A cage of upright ribs keeps branches off the front of a mower's engine. This is one of its lower ribs, standing in a lengthwise plane. Positions are in mm, x forward and z up from one origin on the machine.

1. It stands on a flat foot plate at z = 105, which reaches from x = 528 to 615.
2. Two level ties, 4 thick and 36 wide, cross it. Their undersides are at z = 335 and 535, their middles at x = 565 and 495.
3. Behind it lie a hot silencer, 100 in diameter, centred at x = 470, z = 185, and an air cleaner, 144 in diameter, centred at x = 357, z = 545. It must shield both to their full height without touching them.
4. Ribs and ties should find their own places for welding.
5. Branches must slide off it.
6. 80 a year.

Seen from the side the rib is a hooked strip that follows what it guards. It rises straight past the silencer, then leans back over the air cleaner and ends at about z = 632, above the cleaner's top at 617. It keeps about 17 mm from both. Corners are rounded to as much as 60 mm where there is room, so branches don't catch.

I laser-cut it from 4 mm S355. Standing on edge it is 71 mm deep at the foot, stiff against a push from the front. Two slots, 4.3 mm high, open to the rear and end at the middle of each tie. The ties can be slotted from the front to match, so the parts push together like a crate and hold themselves for welding.

The model, in build123d:

```python
"""Short rib."""

import math
from functools import cache
from build123d import *

Z = Vector(0, 0, 1)
SHEET = 4
PLATE = 5
ENGINE_Z = 100
CAGE_Z = ENGINE_Z + PLATE
TIE_Z = (335, 535)
SLOT = SHEET + 0.3
TIE_CROSS = (565, 495)


def rounded(points, radius, sharp=(), wider=None):
    """A flat face through the points with its corners rounded, but for those numbered in sharp; wider gives some of them a radius of their own."""
    points, edges, ends = [Vector(p) for p in points], [], []
    for k, p in enumerate(points):
        a, b = points[k - 1] - p, points[(k + 1) % len(points)] - p
        half = math.radians(a.get_angle(b)) / 2
        if k in sharp or half > 1.55:
            ends.append((p, p))
            continue
        back = min((wider or {}).get(k, radius) / math.tan(half), 0.45 * a.length, 0.45 * b.length)
        a, b, r = a.normalized(), b.normalized(), back * math.tan(half)
        ends.append((p + a * back, p + b * back))
        edges.append(Edge.make_three_point_arc(ends[-1][0], p + (a + b).normalized() * (r / math.sin(half) - r), ends[-1][1]))
    edges += [Edge.make_line(ends[k - 1][1], ends[k][0]) for k in range(len(points))]
    return Face(Wire.combine(edges)[0])


def block(x, y, z, radius=0, mode=Mode.ADD):
    """A block between the given limits, its upright edges rounded."""
    corners = [(x[0], y[0], z[0]), (x[1], y[0], z[0]), (x[1], y[1], z[0]), (x[0], y[1], z[0])]
    extrude(rounded(corners, radius, () if radius else range(4)), z[1] - z[0], dir=Z, mode=mode)


def rib(outline, crossings):
    """x forward, y up; slotted from behind for the two ties."""
    with BuildPart() as piece:
        extrude(rounded(outline, 60, sharp=(0, len(outline) - 1)), SHEET, dir=Z)
        for x, z in zip(crossings, TIE_Z):
            block((x - 60, x), (z + (SHEET - SLOT) / 2, z + (SHEET + SLOT) / 2), (0, SHEET), mode=Mode.SUBTRACT)
    return piece.part


RIB_INSIDE, RIB_OUTSIDE = [(537, CAGE_Z), (537, 345), (519, 452), (455, 560)], [(593, 445), (608, 333), (608, CAGE_Z)]


@cache
def make_short_rib():
    return rib([*RIB_INSIDE, (412, 622), (446, 636), (535, 545), *RIB_OUTSIDE], TIE_CROSS)


result = make_short_rib()
```
